- Keeps dust out of the gap between a display and the clear window in front of it, and cushions the display.
- Datum: centre of the visible opening, which is 74.5 x 50 mm with sharp corners. Nothing may show inside it.
- In front: a 79 x 54 mm window, glued into a recess flush with the panel's back. Its joint runs 39.5 to 39.7 mm from the centre in x and 27.0 to 27.2 mm in y.
- Behind: a display of 83 x 55 mm, centred at x +2, with its face 1.4 mm behind the window.
- Beside it: two screw bosses on the panel's back, 4.7 mm across, centred at x -42.2 and y +12.5 and -12.5. Their near edges are 39.8 mm from the centre in x.
- Below it: three round push buttons through the panel, 10.3 mm across, centred at y -33.4 and x -14.4, 0 and +14.4. Their near edges are 28.3 mm from the centre in y.
- The display is pressed forward by its carrier and must not be strained.
- It has to stay in place while the panel is assembled face down.
- Indoor use; 20,000 a year.

A soft seal between two flat faces is a job for adhesive-backed foam, die-cut as a frame.

The foam is 2 mm thick and is squeezed to 1.4 mm, 70% of its height. That keeps it in contact without loading the display hard. The adhesive side goes on the window, so the frame stays put until the display arrives.

The hole is 75.5 x 51 mm, with 0.5 mm corners, which sets it back 0.5 mm from the visible opening all round. A hole as large as the opening would leave nothing for errors in cutting and placing: any shift would show foam, and its rounded corners would show by 0.2 mm even without one.

The outside is 80.5 x 55.5 mm, with its corners rounded by 1 mm. It reaches 0.5 mm past the window's glued joint and covers it, and its lower long side ends 0.5 mm from the buttons. At 56 mm it would end only 0.3 mm from them, where a small shift would make the foam rub on them or stick to them.

A straight short side would run 0.4 mm into the two screw bosses. Each short side therefore has two notches, 5 mm long and 0.9 mm deep, centred 12.5 mm either side of its middle; with notches on both sides the frame fits either way round. They clear the bosses by 0.5 mm, but leave the window's joint to its glue there.

The web is 2.5 mm on the short sides, 2.25 mm on the long ones and 1.6 mm at the notches. About 3 mm is as narrow as a foam frame can be cut and handled loose, so this one has a backing film on its dry side, which comes off once the frame is stuck down.

CAD program (FreeCAD, mm):

```python
"""Screen gasket."""

import FreeCAD as App
import Part
from FreeCAD import Vector

FOAM = 2.0
LIT, MARGIN = (73.5, 49), 0.5
SCREEN = (LIT[0] + 2 * MARGIN, LIT[1] + 2 * MARGIN)
GASKET, GASKET_HOLE = (SCREEN[0] + 6, SCREEN[1] + 5.5, 1), (SCREEN[0] + 1, SCREEN[1] + 1, 0.5)  # the hole is set back from the opening
NOTCH, NOTCH_Y = (0.9, 5), 12.5  # clear of the panel's screw bosses; on both sides, so that the frame fits either way round


def plate(w, l, r, t):
    """A flat piece with round corners."""
    box = Part.makeBox(w, l, t, Vector(-w / 2, -l / 2, 0))
    return box.makeFillet(r, [e for e in box.Edges if e.BoundBox.ZLength > t / 2])


notches = [
    Part.makeBox(2 * NOTCH[0], NOTCH[1], FOAM, Vector(x - NOTCH[0], y - NOTCH[1] / 2, 0))
    for x in (-GASKET[0] / 2, GASKET[0] / 2)
    for y in (-NOTCH_Y, NOTCH_Y)
]
gasket = plate(*GASKET, FOAM).cut(plate(*GASKET_HOLE, FOAM)).cut(notches)

result = gasket
Part.show(result)
```
